On a robot's head stands a small tower for a camera and a mirror mast, 0.9 kg in all. Two side cheeks exist; this piece closes the front and ties them together. Take the roof's top and the tower's foot line, 1 mm behind the roof's front edge, as datum. The cheeks' front edges lean back 6 degrees. From 108 mm up their inner faces are parallel, 46 mm apart; below that they spread by 25 degrees a side. The camera's cradle swings about an axis 54 mm behind the foot line and 152.5 mm up, and sweeps a radius of 32.4 mm. A 5 g knock sideways is 44 N, acting at most 300 mm up. Five towers a year.

Two cheeks alone would fold sideways like a parallelogram. A flat sheet across their front edges stops that, so the piece is 1.5 mm aluminium, laser-cut, folded and painted.

It follows the cheeks: 139 mm wide at the roof, 45.4 mm from the knee up, there 0.3 mm clear of each cheek. Below the knee the gap grows, to 4 mm at the roof. It ends 169.5 mm above the roof.

The foot turns back over the roof by 18 mm, with two rivets 90 mm apart. If this piece alone held the tower against the knock, each rivet would see 44 x 300 / 90 = 147 N; the cheeks' own rivets share that.

A tab on each side, 18 mm high, turns back along its cheek and takes one rivet, 123.5 mm up. The tabs stand close to the swinging cradle, so their free corners are rounded to 8 mm, which leaves 2 mm. Small notches above and below each tab let it fold without tearing the edge.

CAD program (CadQuery, mm):

```python
"""Tower front. Closes the tower between the cheeks; a foot on the roof and a tab to each cheek.
Forward is +y, up is +z; the roof's top lies at z = 214.5 and the tower's foot line at y = 114."""

import cadquery as cq
from math import cos, radians, sin, tan

rivet_hole = 3.2
sheet_t = 1.5
head_half = 134
head_front = 115
head_h = 213
shoulder = 81
slope = 25
roof_z = head_h + sheet_t
rivet_edge = 9
roof_rivet_x = 45
tower_half = 23
tower_lean = 6
tower_front_top = 384
tower_tab_z, tower_tab_h, tower_tab_l = 338, 18, 18
tower_tab_round = 8  # the camera's cradle swings past the tabs' corners


def setback(angle=90, t=sheet_t):
    """From a bend's outer corner to where its radius begins."""
    return 2 * t * tan(radians(angle / 2))


def flange(a, b, inside, length, angle=90, t=sheet_t, corner=2):
    """A flange on the edge a-b, which runs clockwise round the sheet seen from inside; length counts from the outer corner."""
    width = (b - a).Length
    along = (b - a).normalized()
    across = along.cross(inside)
    bend = (
        cq.Workplane(cq.Plane(a, along, across))
        .rect(width, t, centered=False)
        .revolve(angle, (0, 2 * t), (1, 2 * t))
    )
    turned = inside * cos(radians(angle)) + across * sin(radians(angle))
    plane = cq.Plane(a + inside * (2 * t) - turned * (2 * t), along, turned)
    leg = (
        cq.Workplane("XY")
        .box(width, length - setback(angle, t), t, centered=False)
        .edges("|Z and >Y")
        .fillet(corner)
    )
    return bend.union(cq.Workplane(obj=leg.val().moved(cq.Location(plane))))


def half_at(z, layers=0):
    """Half the head's width on its slope, so many sheets outside the frames."""
    return head_half + layers * sheet_t / cos(radians(slope)) - (z - shoulder) * tan(radians(slope))


def tower_front_y(z):
    return head_front - 1 - (z - roof_z) * tan(radians(tower_lean))


front_roof_rivets = (
    cq.Workplane("XY", origin=(0, head_front - rivet_edge - 1, roof_z + sheet_t))
    .pushPoints([(s * roof_rivet_x, 0) for s in (-1, 1)])
    .circle(rivet_hole / 2)
    .extrude(-6)
)
tab_rivets = (
    cq.Workplane("YZ", origin=(0, tower_front_y(tower_tab_z) - rivet_edge - 1, tower_tab_z))
    .circle(rivet_hole / 2)
    .extrude(tower_half + sheet_t, both=True)
)

fold, stretch = 90 + tower_lean, 1 / cos(radians(tower_lean))
face = cq.Plane(
    origin=(0, tower_front_y(roof_z), roof_z),
    xDir=(-1, 0, 0),
    normal=(0, cos(radians(tower_lean)), sin(radians(tower_lean))),
)
knee_z = shoulder + (half_at(shoulder, 1) - tower_half) / tan(radians(slope))
foot, neck, base = half_at(roof_z, 1) - 4, tower_half - setback(), setback(fold)
knee, top, tab = ((z - roof_z) * stretch for z in (knee_z, tower_front_top, tower_tab_z))
low, high, edge = tab - tower_tab_h / 2, tab + tower_tab_h / 2, tower_half - 0.3
right = [
    (foot, base),
    (edge, knee - 2),
    (edge, low - 2),
    (neck - 1.5, low - 2),
    (neck - 1.5, low),
    (neck, low),
    (neck, high),
    (neck - 1.5, high),
    (neck - 1.5, high + 2),
    (edge, high + 2),
    (edge, top),
]


def spot(x, y):
    return face.toWorldCoords((x, y))


inside = face.zDir * -1
front = (
    cq.Workplane(face)
    .polyline(right + [(-x, y) for x, y in right[::-1]])
    .close()
    .extrude(-sheet_t)
    .union(flange(spot(-foot, base), spot(foot, base), inside, 18, fold))
    .union(flange(spot(neck, low), spot(neck, high), inside, tower_tab_l, corner=tower_tab_round))
    .union(flange(spot(-neck, high), spot(-neck, low), inside, tower_tab_l, corner=tower_tab_round))
    .cut(front_roof_rivets)
    .cut(tab_rivets)
)

result = front
```
